- Inside a tubular housing, holds the fixed half of a blind-mate connector, into which a sliding electronics drawer plugs.
- Datum: the housing's axis at the inner face of the aft cap.
- Cap: two M6 threads, 22 mm either side of the axis and 50 mm below it.
- Connector: 66 × 36 mm, centred on the axis, its back 75 mm ahead of the cap. Two M4 threads in its back lie 27 mm either side and 10 mm above the axis. The solder cups take up about 30 × 17 mm in the middle, and the insert that holds the contacts floats 2 mm each way.
- Leads come out of the cap from the axis upwards, on stems 12 mm long, and must reach the cups.
- Housing bore: 141 mm.
- Dry air; six a year.

The connector faces forward on the axis, and the only threads are low on the cap. A strip bent twice into a Z joins them: an upright plate for the connector, a shelf 30 mm below the axis, and a foot that drops to the cap's threads. With the shelf under the leads, the whole space between cap and connector stays open for soldering.

It is 3.04 mm aluminium sheet, cut by laser and bent with 3.2 mm inside radii. Two bends are cheaper than milling a block, and the float of the connector takes up their tolerance.

The bracket is 70 mm wide, 2 mm more than the connector on each side. The foot ends 58 mm below the axis, so its corners lie 67.7 mm out and clear the bore by 2.8 mm. A 40 × 24 mm window lets the solder cups through and leaves them room to float, with 4.5 mm holes beside it for the connector and 6.6 mm holes in the foot.

The model, in FreeCAD:

```python
"""Dock bracket. Holds the socket ahead of the aft cap.

The origin is on the housing's axis at the socket's back; y points aft, to the cap's inner face at y = 75, and z up.
"""

import FreeCAD as App
import Part
from FreeCAD import Vector

CLEAR = {3: 3.4, 4: 4.5, 5: 5.5, 6: 6.6, 8: 9.0, 10: 11.0, 12: 13.5}
TUBE_REAR = 2530
CAP_SPIGOT = 40
RING_FLAT = -30
RING_BOLTS = ((-22, -50), (22, -50))
CHASSIS_T = 3.04
CHASSIS_REAR = 2395
DOCK_W, DOCK_H, DOCK_L, DOCK_GAP, DOCK_INSERT = 66, 36, 18, 2, (40, 24, 12)  # the chassis' drawer connector; its insert: wide, high, long
DOCK_X = 27
DOCK_SCREW_Z = 10
DOCK_BACK = CHASSIS_REAR + DOCK_GAP + DOCK_L


def fillet_corners(shape, corners, radius):
    """Round the edges along x that pass through these (y, z) corners."""
    edges = [
        e for e in shape.Edges
        if any(abs(e.CenterOfMass.y - y) < 1e-3 and abs(e.CenterOfMass.z - z) < 1e-3 for y, z in corners)
    ]
    return shape.makeFillet(radius, edges)


DOCK_BEND, DOCK_FOOT = 3.2 + CHASSIS_T / 2, TUBE_REAR - CAP_SPIGOT - DOCK_BACK - CHASSIS_T / 2

half_width = DOCK_W / 2 + 2
top, bottom = DOCK_H / 2 + 2, RING_BOLTS[0][1] - 8
shelf_top, shelf_bottom = RING_FLAT + CHASSIS_T / 2, RING_FLAT - CHASSIS_T / 2
foot_front, foot_back = DOCK_FOOT - CHASSIS_T / 2, DOCK_FOOT + CHASSIS_T / 2

# The bent sheet: socket wall, shelf and foot
section = [
    (0, top),
    (CHASSIS_T, top),
    (CHASSIS_T, shelf_top),
    (foot_back, shelf_top),
    (foot_back, bottom),
    (foot_front, bottom),
    (foot_front, shelf_bottom),
    (0, shelf_bottom),
]
points = [Vector(-half_width, y, z) for y, z in section]
bracket = Part.Face(Part.makePolygon(points + points[:1])).extrude(Vector(2 * half_width, 0, 0))
bracket = fillet_corners(bracket, [(CHASSIS_T, shelf_top), (foot_front, shelf_bottom)], DOCK_BEND - CHASSIS_T / 2)
bracket = fillet_corners(bracket, [(0, shelf_bottom), (foot_back, shelf_top)], DOCK_BEND + CHASSIS_T / 2)

# Opening for the insert, screw holes and ring bolt holes
depth = DOCK_FOOT + CHASSIS_T
width, height = DOCK_INSERT[:2]
opening = Part.makeBox(width, depth, height, Vector(-width / 2, 0, -height / 2))
opening = opening.makeFillet(2, [e for e in opening.Edges if e.BoundBox.YLength > depth / 2])
cutters = [opening]
for x in (-DOCK_X, DOCK_X):
    cutters.append(Part.makeCylinder(CLEAR[4] / 2, depth, Vector(x, 0, DOCK_SCREW_Z), Vector(0, 1, 0)))
for x, z in RING_BOLTS:
    cutters.append(Part.makeCylinder(CLEAR[6] / 2, depth, Vector(x, 0, z), Vector(0, 1, 0)))
bracket = bracket.cut(cutters)

result = bracket
Part.show(result)
```
